Please design the nut that locks the tilt bolt of a small brass telescope. The bolt sets a disc spring to 293 N, which takes only 0.26 mm of squeeze, and must stay where it was set through years of swinging.

The bolt is M6 x 1 and is itself threaded through the cheek of a fork. Its end stands 8 mm out from the cheek's flat outer face. That face is 10.5 mm wide, and reaches 7.5 mm above the bolt's axis and at least 17 mm below it. The bolt's head, on the other side, is held with a 12 mm spanner while the nut is tightened, and we would like the owner to need only that one size.

It is visible, so it should match polished brass. Indoor use, 300 a year.

Tightened against the cheek, the nut pulls on the bolt's thread and jams it, so the bolt stays put once locked. The pull also takes up the play in the cheek's thread and draws the bolt's head further onto the spring, even while the head is held: by up to 0.17 mm with the usual 6H/6g threads, against the spring's 0.26 mm. So the bolt is first set slack, by up to a sixth of a turn, and corrected until the swing is right with the nut tight. It is turned from 12 mm hexagon bar in C360 brass, which provides the spanner flats without milling and suits the spanner already needed for the bolt.

I make it 6.5 mm thick. The bolt's end then shows 1.5 mm beyond it, and the thread is fully used. A 90° countersink, 8.4 mm across, opens the outer end and leaves 5.3 mm of thread, just over five pitches.

The hexagon is a little wider than the 10.5 mm cheek and overhangs it at the sides, but the flat still supports it above and below the bolt. The corners are chamfered at both ends, so they do not dig into the polished face or the fingers.

The model, in OpenSCAD:

```openscad
// Tilt nut.

$fn = 96;

BOLT_D = 6;
BOLT_L = 20.5;
HEX = 12;
NUT_T = 6.5;
NUT_SINK = 8.4;
CHAMFER = 0.9;

eps = 0.01;

module nut_blank() {
    r = HEX / 2 + 1;

    difference() {
        rotate_extrude()
            polygon([
                [0, 0],
                [r - CHAMFER, 0],
                [r, CHAMFER],
                [r, NUT_T - CHAMFER],
                [r - CHAMFER, NUT_T],
                [0, NUT_T]
            ]);

        translate([0, 0, -eps])
            cylinder(d = BOLT_D, h = NUT_T + 2 * eps);

        // 90 degree countersink
        translate([0, 0, NUT_T - NUT_SINK / 2])
            cylinder(r1 = 0, r2 = NUT_SINK / 2 + eps, h = NUT_SINK / 2 + eps);
    }
}

module hexagon() {
    linear_extrude(4 * BOLT_L, center = true)
        circle(d = HEX / cos(30), $fn = 6);
}

intersection() {
    nut_blank();
    hexagon();
}
```
